Please design the upper half of a pumping station's base; we need 500 a year. Measure x from the centre line, y back from the front face, z up from the bench. It meets a 315 x 445 mm tray at z 81, and its deck is at z 152. The deck carries a turbo pump on four M5 bolts (76 mm circle round x 0, y 102, first at 21.5°) and a 19 kg scroll pump on four M6 rubber mounts at x -30 ± 88, y 330 ± 58. A stiffening plate and four joining links get welded inside.

Front: two 3U quarter-rack panels side by side, centred at z 80, M3 screws 92 x 120 apart, with a 96 x 100 board behind the left one and hand access behind the right; a 22 mm selector at x -134, z 101; a 22 x 40 breaker at x 133, z 110. Rear: M20 and M25 cable glands at x 37 and -95, z 105.

The deck has to carry two pumps and the walls a crowd of controls, with no tool of its own at this volume. I laser cut it from 2 mm DC01 and fold four walls down 71 mm, all with one 2 mm inside radius. The front and rear walls run the full width, and the side walls stop 0.2 mm short of them, which closes the corners.

The front wall holds the upper part of a 208 x 106 mm opening, wide enough for the board on one side and a hand on the other. The panels' upper screws fall at z 140. Their 4.2 mm holes take clinch nuts, since 2 mm sheet is too thin for a good M3 thread, and they stay about 6 mm clear of the bend.

The mount holes are 6.6 mm and the turbo's 5.5 mm, plain clearance. The rubber mounts bring less than 100 N each, so the sheet alone takes the scroll pump. Powder coat goes on after the plate and links are welded in.

The part in OpenSCAD (millimetres):

```openscad
// Cover.

$fn = 96;

CLEAR_M5 = 5.5;
CLEAR_M6 = 6.6;
WIDTH = 315;
DEPTH = 445;
SHEET = 2;
SEAM = 81;
DECK = 152;
INSET = 24;
CLINCH_HOLE = 4.2;
RACK_W = 106.5;
RACK_Z = 80;
OPENING = [208, 106];
ROCKER_CUT = [22, 40];
TURBO_Y = 102;
eps = 0.01;

BRACKET = [0, TURBO_Y, DECK];
PANEL_HOLES = [92, 120];
SELECTOR = [-134, 0, 101];
ROCKER = [133, 0, 110];
HEAD_GLAND = [37, DEPTH, 105];
LOOM_GLAND = [-95, DEPTH, 105];
SOLE_AT = [-30, 330, DECK];
MOUNTS = [176, 116];

module facing_front(origin) {
    translate(origin) rotate([90, 0, 0]) children();
}

module facing_rear(origin) {
    translate(origin) rotate([-90, 0, 0]) children();
}

module around(d, count, start = 0) {
    for (k = [0 : count - 1])
        rotate(start + 360 / count * k) translate([d / 2, 0, 0]) children();
}

module corners(size) {
    for (i = [-1, 1], j = [-1, 1])
        translate([i * size[0] / 2, j * size[1] / 2, 0]) children();
}

// Hole through the sheet, whose outer face lies at z = 0
module bore(d) {
    translate([0, 0, -SHEET - eps]) cylinder(d = d, h = SHEET + 2 * eps);
}

// Rectangular hole through the sheet
module window(size) {
    translate([0, 0, -SHEET / 2]) cube([size[0], size[1], SHEET + 2 * eps], center = true);
}

module slab(dx, dy, z0, z1, x = 0, y = 0) {
    translate([x - dx / 2, y - dy / 2, z0]) cube([dx, dy, z1 - z0]);
}

module trough(width, height, r) {
    hull() {
        for (side = [-1, 1])
            translate([side * (width / 2 - r), r]) circle(r);
        translate([-width / 2, r]) square([width, height - r]);
    }
}

// Sheet bent to a U; the inside radius is one thickness.
module channel(width, height, length, t) {
    rotate([-90, 0, 0])
        linear_extrude(length, center = true)
            difference() {
                trough(width, height, 2 * t);
                translate([0, t]) trough(width - 2 * t, height, t);
            }
}

// A folded pan from the deck to the seam, with its share of the rack opening.
module pan() {
    difference() {
        union() {
            translate([0, DEPTH / 2, DECK]) {
                channel(WIDTH, DECK - SEAM, DEPTH - 4 * SHEET, SHEET);
                rotate(90) channel(DEPTH, DECK - SEAM, WIDTH - 4 * SHEET, SHEET);
            }
            for (side = [-1, 1]) { // the walls close the corners
                slab(WIDTH, SHEET, SEAM, DECK - 2 * SHEET,
                     y = (DEPTH + side * (DEPTH - SHEET)) / 2);
                slab(SHEET, DEPTH - 2 * SHEET - 0.4, SEAM, DECK - 2 * SHEET,
                     side * (WIDTH - SHEET) / 2, DEPTH / 2);
            }
        }
        facing_front([0, 0, RACK_Z]) window(OPENING);
        // upper row of the panel holes
        for (side = [-1, 1], i = [-1, 1])
            facing_front([side * RACK_W / 2 + i * PANEL_HOLES[0] / 2, 0, RACK_Z + PANEL_HOLES[1] / 2])
                bore(CLINCH_HOLE);
    }
}

difference() {
    pan();

    // spare holes in the deck
    for (p = [[INSET - WIDTH / 2, INSET], [INSET - WIDTH / 2, DEPTH - INSET], [100, 345]])
        translate([p[0], p[1], DECK]) bore(4);

    translate(BRACKET) {
        around(100, 3, 90) bore(6);
        around(76, 4, 21.5) bore(CLEAR_M5);
    }
    translate(SOLE_AT) corners(MOUNTS) bore(CLEAR_M6);

    facing_front(SELECTOR) {
        bore(22.3);
        translate([0, 11, 0]) window([3.2, 4]); // IEC 60947-5-1 key notch
    }
    facing_rear(HEAD_GLAND) bore(20.3);
    facing_rear(LOOM_GLAND) bore(25.3);
    facing_front(ROCKER) window(ROCKER_CUT);
}
```
